A cable arm's free end rests on a bracket behind a server. Something must keep it from sliding off the rear, yet let a technician swing it out. Lengths run rearward, heights from the middle.

- The bracket is a channel 46 mm high that ends at 58 mm.
- The arm's two shelves ride on its flanges, 47 mm apart inside. Lead-ins at their ends flare out to ±26.6 mm; these are what can be caught.
- The stop sits on a flat spring, 18 mm wide and 0.61 mm thick, that ends at 72 mm. Two 3 mm rivets at (67, ±5) clamp 4.2 mm, spring included.
- Pressed by a finger, it tips away with the spring. The arm must also find its way back from the rear.
- The cables push it with a few newtons.
- UL 94 V-0, 60 °C; 100,000 a year.

Only the flared lead-ins offer a hold, so the stop is 56 mm wide and carries an ear at each side, from 24.8 to 28 mm off the middle. The ears are 14 mm high and lean 25 degrees forward, so a push from the arm tends to keep them engaged. Their backs slope, so an arm returning from the rear rides over them.

Between the ears, an arrow-shaped rib, 10 mm high and 2 mm thick, points rearward and guides the shelves back to the flanges. A lip along the rear edge, 6 mm high, takes the finger.

The base is 2 mm thick. Two 8 mm bosses raise it to 3.59 mm at the rivets, which with the spring makes their 4.2 mm grip.

It is moulded in blue V-0 PC-ABS, so the place to press is easy to see. The tool parts on the back, and its core rises under the ears' hooks.

CAD program (CadQuery, mm):

```python
"""Stop. z out of its spring. Two ears catch the shelves; pressed by its lip, it lets the arm swing out to the rear."""

from math import radians, tan
import cadquery as cq

END_T = 1.9
PIN_HOLE = 3.1
SOFT_GRIP = 4.2
WALL = 2
BRACKET_H = 46
STOP_X, STOP_W, STOP_HOOK = (60, 86), 56, 25
STOP_EAR, STOP_RIB, STOP_LIP = (3.2, 14), (2, 10), (2, 6)  # thickness, height
STOP_RIVETS, STOP_BOSS = [(67, -5), (67, 5)], 8
SPRING_T = 0.61


def rounded(corners):
    """A sketch from (x, y, radius) corners."""
    sketch = cq.Sketch().polygon([c[:2] for c in [*corners, corners[0]]])
    for x, y, radius in corners:
        if radius:
            sketch = sketch.reset().vertices(cq.selectors.NearestToPointSelector((x, y, 0))).fillet(radius)
    return sketch.reset()


def oblong(x, y, length, width, radius):
    return [(x + i * length / 2, y + j * width / 2, radius) for i, j in ((-1, -1), (1, -1), (1, 1), (-1, 1))]


def both_sides(half):
    return half + [(x, -y, radius) for x, y, radius in reversed(half) if y]


def stop_ear():
    """Corners in (x, z) of an ear: hooked in front, a ramp behind."""
    (front, rear), height = STOP_X, STOP_EAR[1]
    tip = front - height * tan(radians(STOP_HOOK))
    return [(front, 0, 0), (rear - 1, 0, 0), (rear - 1, WALL, 0), (tip + 3, height, 2), (tip, height, 0)]


(front, rear), (ear_t, ear_h), (rib_t, rib_h), (lip_t, lip_h) = STOP_X, STOP_EAR, STOP_RIB, STOP_LIP
flank, knee, point = BRACKET_H / 2 - END_T, front + 8, rear - 5

ears = (
    cq.Workplane("XY")
    .pushPoints([(front, (STOP_W - ear_t) / 2), (front, (ear_t - STOP_W) / 2)])
    .rect(rear, ear_t)
    .extrude(ear_h, taper=1)
    .intersect(cq.Workplane("XZ").placeSketch(rounded(stop_ear())).extrude(STOP_W, both=True))
)

plate = (
    cq.Workplane("XY")
    .placeSketch(
        rounded([(front, -STOP_W / 2, 0), (rear, -STOP_W / 2, 1), (rear, STOP_W / 2, 1), (front, STOP_W / 2, 0)])
    )
    .extrude(WALL)
)

# the arrow guides the arm's shelves back in
half = [(knee - 1, rib_t - flank, 1), (front + 1, rib_t - flank, 0.5), (front + 1, -flank, 0.5), (knee, -flank, 3)]
arrow = (
    cq.Workplane("XY")
    .placeSketch(rounded([(point - 1.2 * rib_t, 0, 1), *both_sides([*half, (point, 0, 3)])]))
    .extrude(rib_h, taper=1)
)

lip = (
    cq.Workplane("XY")
    .placeSketch(rounded(oblong(rear - lip_t / 2, 0, lip_t, 2 * flank, 0.6)))
    .extrude(lip_h, taper=1)
)

bosses = cq.Workplane("XY").pushPoints(STOP_RIVETS).circle(STOP_BOSS / 2).extrude(SOFT_GRIP - SPRING_T)
pins = cq.Workplane("XY").pushPoints(STOP_RIVETS).circle(PIN_HOLE / 2).extrude(SOFT_GRIP)

stop = ears.union(plate).union(arrow).union(lip).union(bosses).cut(pins)
top = stop.faces("|Z").filter(lambda face: abs(face.Center().z - WALL) < 1e-3).val()
stop = stop.newObject([edge for wire in top.innerWires() for edge in wire.Edges()]).fillet(0.4)

result = stop
```
